Two steel fingers close on a strawberry's stem, and each needs a lining that holds the stem without crushing it. The flat finger faces are 30 mm long and 6 mm wide, and stand 5.5 mm apart when shut. Stems are 1.4 to 2.3 mm thick and carry up to 50 g. A blade along the top of one finger, from 1 to 20 mm behind the tip, has its edge 4 mm out from that finger's face; the anvil opposite stands 3 mm out from its own. Every stem must be held before it is cut through. Twenty linings a year, used in damp air with sap about.

Soft material lets one fixed closing position suit every stem. The pad is dense urethane foam, cut from sheet and glued on.

It is 3 mm thick. Two pads then squeeze each other by 0.5 mm when the fingers are shut, and the blade leads its pad by 1 mm. On the thinnest stem both pads touch while the edge still has 0.4 mm to go, so the fruit is held before it comes free.

At 21 mm long, the pad starts at the finger's tip and reaches 1 mm past both ends of the blade: no stem can be cut outside the foam. Its width of 5.4 mm keeps it 0.3 mm inside the finger's edges.

I expect at least 3 N on a stem. With friction of 0.3 on two sides that holds 1.8 N, against 0.5 N of fruit.

CAD program (CadQuery, mm):

```python
"""Finger pad. The finger's root is at x = 0 and its tip at x = -30; the glued face lies on y = 0."""

import cadquery as cq

FINGER_L = 30
FINGER_T = 6
PAD_T = 3
PAD_L = 21


def make_finger_pad():
    return (
        cq.Workplane("XY")
        .box(PAD_L, PAD_T, FINGER_T - 2 * 0.3)
        .edges("|Y")
        .fillet(0.5)
        .translate((PAD_L / 2 - FINGER_L, -PAD_T / 2, 0))
    )


result = make_finger_pad()
```
